- Connection box for the gripper's cables and air, on the side of a robot's elbow housing.
- Datum: the upper of two M6 threads, one 28 mm above the other, in a flat upright face.
- Cables come out of that face through an opening from 12 mm in front of the datum to 19 mm behind it, and 16 to 58 mm above it. They slant toward the back.
- Toward the back it must present two sockets, one air fitting and one spare port.
- Each socket is 80 × 43 mm, needs a 48 × 35 mm window and has four M4 screws on 70 × 32 mm. The air fitting needs a 16.5 mm hole, the spare port 20 mm.
- A lid, designed after this part, closes the outer side, underside and front with M4 screws.
- Load: a 100 N tug on a plug. Dust, and knocks from cartons.
- 1,500 a year.

Five walls with holes in them, 1,500 times a year: one laser-cut blank of 2 mm DC01, folded, does it without welding. The edges are tumbled because cables run over them.

One wall lies on the housing, with two 6.6 mm holes and a 38 × 42 mm window at the cable opening, set toward the back as the cables slant that way. The rear panel folds from it, 139 mm wide, with the sockets one above the other and both ports beside them. A roof folds forward from the panel on a narrower neck, which leaves its bends free. A 26 mm lip at the panel's outer edge and a 26 mm floor flange receive the lid.

The sheet is too thin for M4 threads, so twelve 5.4 mm holes take clinch nuts.

A 100 N tug acts 54 mm from the housing. If the strip of wall below the window, where both screws sit, carried it alone, it would see 5,400 / (56 × 2² / 6) = 145 MPa, and DC01 may yield from 140. But the floor flange makes an angle of that strip, with a section modulus of some 380 mm³, and so it sees about 14 MPa. The flange stops 9 mm short of the rear bend, and there the bare wall, 106 mm high, sees 5,400 / (106 × 2² / 6) = 76 MPa, which it bears.

With a straight lower edge, the rear panel would let dust in: with the lid against the floor flange, a slot 5 mm high would stay open under the whole panel. So the edge comes down 4.5 mm between its bends. A strip of closed-cell foam, 6 mm square and 139 mm long, is glued along the inside of this edge, and the lid squeezes it by 1 mm. It closes the last 0.5 mm and the two corners, 5 mm wide, that stay open under the bends. The roof's neck leaves a 5 mm gap at each end, and a 9 mm piece of the same foam is glued into each.

The model, in build123d:

```python
"""User box. The origin is on the elbow's axis, with x forward, y left and z up; the brief's datum lies at (-598, -62, -34)."""

import math
from collections import namedtuple
from build123d import *

FRONT = (1, 0, 0)
BACK = (-1, 0, 0)
LEFT = (0, 1, 0)
RIGHT = (0, -1, 0)
DOWN = (0, 0, -1)
SIDES = (-1, 1)  # right, left
SKIM = 6
LEAD_IN = 0.8
PITCH = {4: 0.7, 5: 0.8, 6: 1, 8: 1.25, 10: 1.5, 12: 1.75, 16: 2, 20: 2.5}
CLEARANCE = {4: 4.5, 5: 5.5, 6: 6.6, 8: 9, 10: 11, 12: 13.5, 16: 17.5, 20: 22}
Bore = namedtuple("Bore", "at out d depth cored fit island above lead_in", defaults=(0, 0, False, 0, SKIM, True))  # depth 0: a faced ring
Holes = namedtuple("Holes", "points out kind d depth sink above fine tip", defaults=(None, 0, 0, 140))  # sink: (diameter, depth); fine: a pitch


def plane(at, out):
    return Plane(origin=at, z_dir=out, x_dir=LEFT if out[0] else FRONT)


def seat(at, out):
    return Location(plane(at, out))


def grid(at, out, width, height):
    """The four points of a rectangular hole pattern."""
    return [tuple(plane(at, out).from_local_coords((u * width / 2, v * height / 2))) for u in SIDES for v in SIDES]


def tapped(points, out, size, depth, above=0):
    return Holes(points, out, "tap", size, depth, None, above)


def pitch_of(holes):
    return holes.fine or PITCH.get(holes.d, 0)


def drilled_depth(holes):
    return holes.depth + {"tap": 2.5 * pitch_of(holes), "ream": 1.5, "drill": 0}[holes.kind]


def drill_size(holes):
    return round(holes.d - {"tap": pitch_of(holes), "ream": 0.2, "drill": 0}[holes.kind], 2)


def hole_shape(holes):
    r, core, top, end = holes.d / 2, drill_size(holes) / 2, holes.above + 0.5, drilled_depth(holes)
    mouth = [(holes.sink[0] / 2, top), (holes.sink[0] / 2, -holes.sink[1]), (r, -holes.sink[1])] if holes.sink else [(r, top)]
    step = [(r, -holes.depth), (core, -holes.depth)] if core < r else []
    return spun([(0, top), *mouth, *step, (core, -end), (0, -end - core / math.tan(math.radians(holes.tip / 2)))])


def bore_shape(bore):
    r, inner = bore.d / 2, bore.island / 2
    mouth = [(r + LEAD_IN, bore.above), (r + LEAD_IN, 0), (r, -LEAD_IN)] if bore.fit and bore.lead_in and not inner else [(r, bore.above)]
    return spun([(inner, bore.above), *mouth, (r, -bore.depth), (inner, -bore.depth)])


def machining(cuts):
    """The metal that these features take away."""
    solids = []
    for cut in cuts:
        if isinstance(cut, Holes):
            shape = hole_shape(cut)
            solids += [seat(p, cut.out) * shape for p in cut.points]
        elif isinstance(cut, Bore):
            solids.append(seat(cut.at, cut.out) * bore_shape(cut))
        else:
            solids.append(seat(cut.at, cut.out) * prism("z", oblong(0, 0, cut.width, cut.height, cut.corner), 0, cut.above))
    return solids


def oblong(u, v, width, height, r=0):
    return [(u + a * width / 2, v + b * height / 2, r) for a, b in ((-1, -1), (1, -1), (1, 1), (-1, 1))]


def point(axis, level, u, v):
    return Vector({"x": (level, u, v), "y": (u, level, v), "z": (u, v, level)}[axis])


def rounded_corners(corners, inset=0):
    """For each corner (u, v, radius) of an outline set in by inset: its one point, or the start, middle and end of its arc."""
    spots = [Vector(c[0], c[1]) for c in corners]
    turn = math.copysign(1, sum(a.cross(b).Z for a, b in zip(spots, spots[1:] + spots[:1])))
    result = []
    for k, corner in enumerate(corners):
        a, b = (spots[k - 1] - spots[k]).normalized(), (spots[(k + 1) % len(spots)] - spots[k]).normalized()
        half, middle = math.acos(a.dot(b)) / 2, (a + b).normalized()
        convex = math.copysign(1, b.cross(a).Z * turn)
        tip = spots[k] + middle * (convex * inset / math.sin(half))
        if len(corner) < 3 or not corner[2]:
            result.append([tip])
            continue
        r = max(corner[2] - convex * inset, 1)
        result.append([tip + a * (r / math.tan(half)), tip + middle * (r / math.sin(half) - r), tip + b * (r / math.tan(half))])
    return result


def outline(axis, level, corners, inset=0):
    arcs = [[point(axis, level, p.X, p.Y) for p in arc] for arc in rounded_corners(corners, inset)]
    edges = []
    for arc, following in zip(arcs, arcs[1:] + arcs[:1]):
        edges += [Edge.make_three_point_arc(*arc)] if len(arc) > 1 else []
        edges.append(Edge.make_line(arc[-1], following[0]))
    return Wire(edges)


def rim(part, axis, level):
    """The edges of a part that lie at one level."""
    k = "xyz".index(axis)
    return [e for e in part.edges() if all(abs(tuple(e @ t)[k] - level) < 1e-4 for t in (0, 0.4, 1))]


def prism(axis, corners, start, end, edge=0, inset=0):
    """An outline extruded along an axis, with both rims rounded."""
    with BuildPart() as block:
        extrude(Face(outline(axis, start, corners, inset)), amount=abs(end - start), dir=point(axis, end - start, 0, 0).normalized())
        if edge:
            fillet(rim(block, axis, start) + rim(block, axis, end), edge)
    return block.part


def spun(profile, axis="z", u=0, v=0):
    """A profile of (radius, level, corner radius) revolved about a line along an axis through (u, v)."""
    frame = plane(point(axis, 0, u, v), tuple(point(axis, 1, 0, 0)))
    with BuildPart() as ring:
        revolve(frame * Face(outline("y", 0, profile)), axis=Axis(frame.origin, frame.z_dir))
    return ring.part


def disc(axis, u, v, d, start, end, bore=0, edge=0):
    return spun([(bore / 2, start), (d / 2, start, edge), (d / 2, end, edge), (bore / 2, end)], axis, u, v)


CLINCH_HOLE = 5.4
Socket = namedtuple("Socket", "length width height screws window modules")
USER_SOCKET = Socket(80, 43, 29, (70, 32), (48, 35), ["User module"] * 2)  # Han 6 B
CLEVIS_OUT = 62
USER_BOX_SCREWS = tapped([(-598, -CLEVIS_OUT, z) for z in (-62, -34)], RIGHT, 6, 10)
SHEET, BEND_R = 2, 2
USER_BACK, USER_FRONT, USER_OUT, USER_BOTTOM, USER_TOP, USER_LIP = -675, -580, -203, -81, 37, 26
USER_SOCKETS, AIR_AT, BLANK_AT = [(-116, -50), (-116, 4)], (-178, 14), (-178, -36)  # y and z on the rear panel
USER_PORTS, USER_WINDOW = [(*AIR_AT, 16.5), (*BLANK_AT, 20)], oblong(-607, 3, 38, 42, 4)
USER_SIDE_SCREWS = [(USER_BACK + 15, USER_OUT, z) for z in (-64, 22)]
USER_FLOOR_SCREWS = [(x, -CLEVIS_OUT - 17, USER_BOTTOM) for x in (-657, -612)]
USER_NUTS = [Holes(points, out, "drill", CLINCH_HOLE, SHEET + 1) for points, out in (
    ([p for at in USER_SOCKETS for p in grid((USER_BACK, *at), BACK, *USER_SOCKET.screws)], BACK),
    ([(x, y + SHEET, z) for x, y, z in USER_SIDE_SCREWS], RIGHT), ([(x, y, z + SHEET) for x, y, z in USER_FLOOR_SCREWS], DOWN))]


def folded(axis, line, start, end):
    """A strip along a line of square turns (its outer face), with the metal on the inside of the turns."""
    spots = [Vector(*p) for p in line]
    ways = [(b - a).normalized() for a, b in zip(spots, spots[1:])]
    inward = [Vector(-w.Y, w.X) * math.copysign(SHEET, ways[0].cross(ways[1]).Z) for w in ways]
    inner = [spots[0] + inward[0], *(p + a + b for p, a, b in zip(spots[1:], inward, inward[1:])), spots[-1] + inward[-1]]
    bent = [0 < k < len(spots) - 1 for k in range(len(spots))]
    corners = [(p.X, p.Y, (BEND_R + SHEET) * b) for p, b in zip(spots, bent)] + [(p.X, p.Y, BEND_R * b) for p, b in zip(inner, bent)][::-1]
    return prism(axis, corners, start, end)


USER_LOW, USER_HIGH, USER_END = USER_BOTTOM + 7, USER_TOP - 5, USER_FRONT - 3  # the box's edges, clear of the lid's bends
USER_FLOOR, USER_ROOF, USER_ROOF_NECK = (USER_BACK + 9, USER_END), (USER_OUT + 2.5, -CLEVIS_OUT - 0.5), (USER_OUT + 7, -CLEVIS_OUT - 5)
USER_SKIRT = 4.5  # how far the rear panel comes down between its bends, to 0.5 above the lid; foam is glued along its inside

with BuildPart() as box:
    add(folded("z", [(USER_END, -CLEVIS_OUT), (USER_BACK, -CLEVIS_OUT), (USER_BACK, USER_OUT + SHEET), (USER_BACK + USER_LIP, USER_OUT + SHEET)], USER_LOW, USER_HIGH))
    add(folded("x", [(-CLEVIS_OUT, USER_LOW + 5), (-CLEVIS_OUT, USER_BOTTOM + SHEET), (-CLEVIS_OUT - USER_LIP, USER_BOTTOM + SHEET)], *USER_FLOOR))
    add(folded("y", [(USER_BACK, USER_HIGH - 5), (USER_BACK, USER_TOP), (USER_END, USER_TOP)], *USER_ROOF_NECK))
    add(prism("y", oblong(sum(USER_FLOOR) / 2, USER_TOP - SHEET / 2, USER_END - USER_FLOOR[0], SHEET), *USER_ROOF))
    add(prism("y", oblong(USER_BACK + SHEET / 2, USER_LOW, SHEET, 2 * USER_SKIRT), *USER_ROOF_NECK))  # as wide as the roof's neck
    panel = (USER_BACK, USER_BACK + SHEET)
    for at in USER_SOCKETS:
        add(prism("x", oblong(*at, *USER_SOCKET.window, 2), *panel), mode=Mode.SUBTRACT)
    add([disc("x", *port, *panel) for port in USER_PORTS], mode=Mode.SUBTRACT)
    add(prism("y", USER_WINDOW, -CLEVIS_OUT, -CLEVIS_OUT - SHEET), mode=Mode.SUBTRACT)
    add([disc("y", x, z, CLEARANCE[6], y, y - SHEET) for x, y, z in USER_BOX_SCREWS.points], mode=Mode.SUBTRACT)
    add(machining(USER_NUTS), mode=Mode.SUBTRACT)

result = box.part
```
